A sprung drive unit slides up and down on four posts under the frame of a driverless carrier. This part hangs the posts from the frame. All positions are from its centre, x across and y along the vehicle.

- Above it are two 40 mm square tubes across the vehicle, centred at y = ±94. M10 bolts come down through them at x = ±122.
- Below it are four 20 mm posts at (±95, ±60), tapped M10 at the top. They run in ball bushes, so they must stand parallel and on pitch.
- Round each post a 52 mm spring pushes up against it with up to 230 N.
- Cables rise through the middle and need at least 50 clear.
- When the brakes lock, 940 N acts at floor level, 297 below its underside, in any direction.

Yearly need: 200.

The braking force makes 940 x 0.297 = 279 Nm, or 70 Nm at the root of each post. A screw in a clearance hole would not place a post well enough for ball bushes. So each post stands in a seat of 20.01, milled 4 deep in the underside, with an 11 mm hole for its screw. All four seats are milled in one set-up, which keeps them parallel and on pitch.

The rest is laser-cut from S235, 276 x 220 and 10 thick. At the posts the braking bends it with about 89 Nm, and on one side the springs add 2 x 230 N x 34 mm = 16 Nm. That is 105 Nm on two strips with 53 mm of sound width each: 59 MPa, a quarter of the yield strength. The thickness also gives the frame bolts a full 10 mm of M10 thread, so no nuts are needed below.

A 64 mm hole passes the cables. Two notches, 130 wide and 55 deep, save 1.1 kg and stop 4 mm short of the springs. The plate is zinc plated, as paint would settle under the post screws and slacken them. The seats are milled after plating, since 0.008 of zinc all round would close a seat of 20.01 to 19.994, too tight for a 20 mm post.

The model, in build123d:

```python
"""Top plate."""

from build123d import *

beam_pitch = 188
top_t = 10
top_bolt_x = 122
post_pitch = (190, 120)
post_thread = 10
post_seat_d = 20.01
post_seat = 4
spring_d = 52
DOWN = (0, 0, -1)
UNDER = (Align.CENTER, Align.CENTER, Align.MAX)
SIDES = (1, -1)
CLEAR = {3: 3.4, 4: 4.5, 5: 5.5, 6: 6.6, 8: 9, 10: 11}


def facing(at, way, x=None):
    """The place of something whose own z points that way."""
    return Plane(at, x_dir=x, z_dir=way).location


def grid(w, l, z=0, at=(0, 0)):
    return [(at[0] + a * w / 2, at[1] + b * l / 2, z) for b in SIDES for a in SIDES]


def holes(points, way, d, depth):
    """Holes from points on a face that looks that way."""
    with Locations(*[facing(p, way) for p in points]):
        Cylinder(d / 2, depth, align=UNDER, mode=Mode.SUBTRACT)


with BuildPart() as plate:
    with BuildSketch():
        RectangleRounded(2 * top_bolt_x + 32, beam_pitch + 32, 10)
        with Locations(*[(0, s * (beam_pitch / 2 + 16)) for s in SIDES]):
            RectangleRounded(post_pitch[0] - spring_d - 8, 110, 20, mode=Mode.SUBTRACT)
        Circle(32, mode=Mode.SUBTRACT)
    extrude(amount=top_t)
    holes(grid(*post_pitch), DOWN, CLEAR[post_thread], top_t)
    holes(grid(*post_pitch), DOWN, post_seat_d, post_seat)
    holes(grid(2 * top_bolt_x, beam_pitch), DOWN, 10, top_t)

result = plate.part
```
